A plastic horn is fixed under a foam control flap by two screws from above. Something must take the screws on the flap's upper side; that is your piece. We build 5,000 planes a year with two flaps each.

Datum is the middle of the horn, x forward. Its two bosses come up through 4.8 mm holes in the foam, at x +3 and x −5 mm. They end 8 mm above the horn's foot, while the foam there is 8.4 mm thick. The screws are 2.2 × 6.5 mm self-tappers with 4.2 mm heads and need at least 4 mm of thread in the bosses.

A pushrod works the horn 24 mm below your piece with up to 4 N in flight, forward and back, thousands of times. The flap's top is free for 12 mm ahead, 20 mm behind and 12 mm to each side. It slopes down toward the rear, so the flap's mould sinks a flat seat for your piece into it, with 0.3 mm of room all round; the 8.4 mm of foam is measured up to that seat. Airflow passes over it.

The screw heads are smaller than the holes in the foam, so without a plate they would clamp the bosses and not the foam. The plate has to bridge both holes and spread the horn's rocking load.

I make it 19 × 16 mm, about 260 mm² of nylon on foam. It reaches 6.5 mm ahead of the horn's middle and 12.5 mm behind. PA6 suits the small repeated load, and 10,000 pieces a year suit a simple two-part mould that parts at the underside. The edges have 2° of draft.

The bosses stop the plate at 8 mm. The foam, 8.4 mm thick, is squeezed by 0.4 mm, which takes up the looseness but can't be crushed further by a heavy hand on the screwdriver.

At 1.5 mm thick it leaves 5 mm of each screw in its boss and stands little in the air. The holes are 2.4 mm, the corners rounded to 2 mm.

CAD program (FreeCAD, mm):

```python
"""Backplate. x and y run from the middle of the horn; z = 0 is the plate's underside, on the ends of the bosses, 8 mm above the horn's foot."""

import math

import FreeCAD as App
import Part
from FreeCAD import Vector

HORN_BOSSES = [(3, 0), (-5, 0)]
BACKPLATE_X, BACKPLATE_L, BACKPLATE_W, BACKPLATE_T, BACKPLATE_HOLE = -3, 19, 16, 1.5, 2.4


def rounded_rectangle(length, width, radius, z):
    x0, x1 = BACKPLATE_X - length / 2, BACKPLATE_X + length / 2
    y0, y1 = -width / 2, width / 2
    r = radius
    up = Vector(0, 0, 1)
    return Part.Wire([
        Part.makeLine(Vector(x0 + r, y0, z), Vector(x1 - r, y0, z)),
        Part.makeCircle(r, Vector(x1 - r, y0 + r, z), up, 270, 360),
        Part.makeLine(Vector(x1, y0 + r, z), Vector(x1, y1 - r, z)),
        Part.makeCircle(r, Vector(x1 - r, y1 - r, z), up, 0, 90),
        Part.makeLine(Vector(x1 - r, y1, z), Vector(x0 + r, y1, z)),
        Part.makeCircle(r, Vector(x0 + r, y1 - r, z), up, 90, 180),
        Part.makeLine(Vector(x0, y1 - r, z), Vector(x0, y0 + r, z)),
        Part.makeCircle(r, Vector(x0 + r, y0 + r, z), up, 180, 270),
    ])


inset = BACKPLATE_T * math.tan(math.radians(2))
bottom = rounded_rectangle(BACKPLATE_L, BACKPLATE_W, 2, 0)
top = rounded_rectangle(BACKPLATE_L - 2 * inset, BACKPLATE_W - 2 * inset, 2 - inset, BACKPLATE_T)
plate = Part.makeLoft([bottom, top], True, True)
for x, y in HORN_BOSSES:
    plate = plate.cut(Part.makeCylinder(BACKPLATE_HOLE / 2, BACKPLATE_T, Vector(x, y, 0)))

result = plate
Part.show(result)
```
